Filtrate leaves a laboratory filter holder through this tube, which also carries the holder on a rubber stopper. Datum: the stopper's upper face, up positive.

- Stopper: 0 to −25 mm. Its hole is 13 mm across from −0.8 to −12, then widens to 15.5 at −25. It must grip and seal the tube.
- Outlet: at −40 mm or lower.
- Holder's spigot: a cone, 21.45 mm across at its end, growing 1 in 10 on the diameter over 12 mm. Its end sits at +6.5. It must wedge by hand over 10 mm, pull off again, and be free to sink 2 mm further with wear.
- Knock: 20 N sideways, 85 mm above datum.
- Vacuum of 1 bar inside; water; steam at 121 °C.
- 20,000 a year.

Two tapers do the holding, and both also serve as draft. The part is injection moulded in polypropylene, which bears steam, on one long core drawn from the mouth.

The socket is 22.4 mm at the mouth and narrows 1 in 10 over 12 mm. That makes the spigot 0.05 mm tight at its place and leaves 2 mm beneath it. A lip 26.8 mm across stiffens the mouth against the wedging and carries the parting and the gate.

Below the socket a 40° cone drains to the tube and stops the push on the stopper. The tube tapers 1.7° a side to 11.8 mm at −41.5. In the 13 mm hole it measures 13.55 to 14.2 mm, so the rubber is stretched all along its grip.

The tube's wall is 1.2 mm. The knock bends its neck with 20 × 85 / 148 mm³ = 11 MPa, well below yield. A 2 mm radius eases the corner.

The model, in OpenSCAD:

```openscad
// Stem, standing on its tip at z = 0. The brief's datum, the stopper's upper face, is at z = 41.5.

$fn = 96;

DRAFT = 1;
// radii on mouldings
EDGE = 0.5;
FINE_EDGE = 0.3;
BLEND = 2;
STOPPER_H = 25;
TIP_D = 11.8;
TIP_OUT = 16.5;
STEM_WALL = 1.2;
STEM_TAPER = 1.7;
STEM_H = 58;
LIP_D = 26.8;
LIP_H = 1.2;
HUB_D = 25;
HUB_Z = 52;
HUB_STEP = 0.3;
CONE_SLOPE = 40;  // from the socket down to the stopper
MOUTH_D = 22.4;
TAPER = 0.1;
SPIGOT_IN = 10;
TAKE_UP = 2;  // a small, worn or steamed spigot seats up to this much deeper before anything bottoms
ARC_STEPS = 12;  // facets along each rounded corner

// How far a face at that angle leans out over a length.
function spread(length, angle) = length * tan(angle);

// The taper's radius at a depth below the stem's mouth.
function socket_r(depth) = (MOUTH_D - TAPER * depth) / 2;

NECK_Z = TIP_OUT + STOPPER_H;
NECK_R = TIP_D / 2 + spread(NECK_Z, STEM_TAPER);
SOCKET_DEPTH = SPIGOT_IN + TAKE_UP;

function unit(v) = v / norm(v);

// The arc that rounds corner p between its neighbours a and b.
function arc(a, p, b, radius) =
    let (
        u = unit(a - p),
        v = unit(b - p),
        half = acos(u * v) / 2,
        inward = unit(u + v),
        centre = p + inward * radius / sin(half),
        middle = atan2(-inward.y, -inward.x),
        side = sign(u.x * v.y - u.y * v.x),
        sweep = side * (90 - half)
    )
    [for (i = [0 : ARC_STEPS])
        let (t = middle + sweep * (1 - 2 * i / ARC_STEPS))
        centre + radius * [cos(t), sin(t)]];

// Rounds a section given as [r, z, corner radius].
function blend(corners) =
    let (n = len(corners), pts = [for (c = corners) [c.x, c.y]])
    [for (i = [0 : n - 1])
        each arc(pts[(i + n - 1) % n], pts[i], pts[(i + 1) % n], corners[i][2])];

floor_r = socket_r(SOCKET_DEPTH);
floor_z = STEM_H - SOCKET_DEPTH;
cone_h = spread(floor_r + STEM_WALL - NECK_R, CONE_SLOPE);
hub_r = HUB_D / 2 - spread(STEM_H - LIP_H - HUB_Z, DRAFT);

// corners as [r, z, corner radius]
section = [
    // cone
    [NECK_R, NECK_Z, BLEND],
    [floor_r + STEM_WALL, NECK_Z + cone_h, BLEND],
    // hub
    [hub_r - HUB_STEP, HUB_Z - HUB_STEP, FINE_EDGE],
    [hub_r, HUB_Z, FINE_EDGE],
    // lip
    [HUB_D / 2, STEM_H - LIP_H, FINE_EDGE],
    [LIP_D / 2, STEM_H - LIP_H, FINE_EDGE],
    [LIP_D / 2, STEM_H, FINE_EDGE],
    // mouth, floor and throat
    [MOUTH_D / 2, STEM_H, EDGE],
    [floor_r, floor_z, EDGE],
    [NECK_R - STEM_WALL, floor_z - cone_h, BLEND],
    // tip
    [TIP_D / 2 - STEM_WALL, 0, FINE_EDGE],
    [TIP_D / 2, 0, FINE_EDGE],
];

module stem() {
    rotate_extrude()
        polygon(blend(section));
}

stem();
```
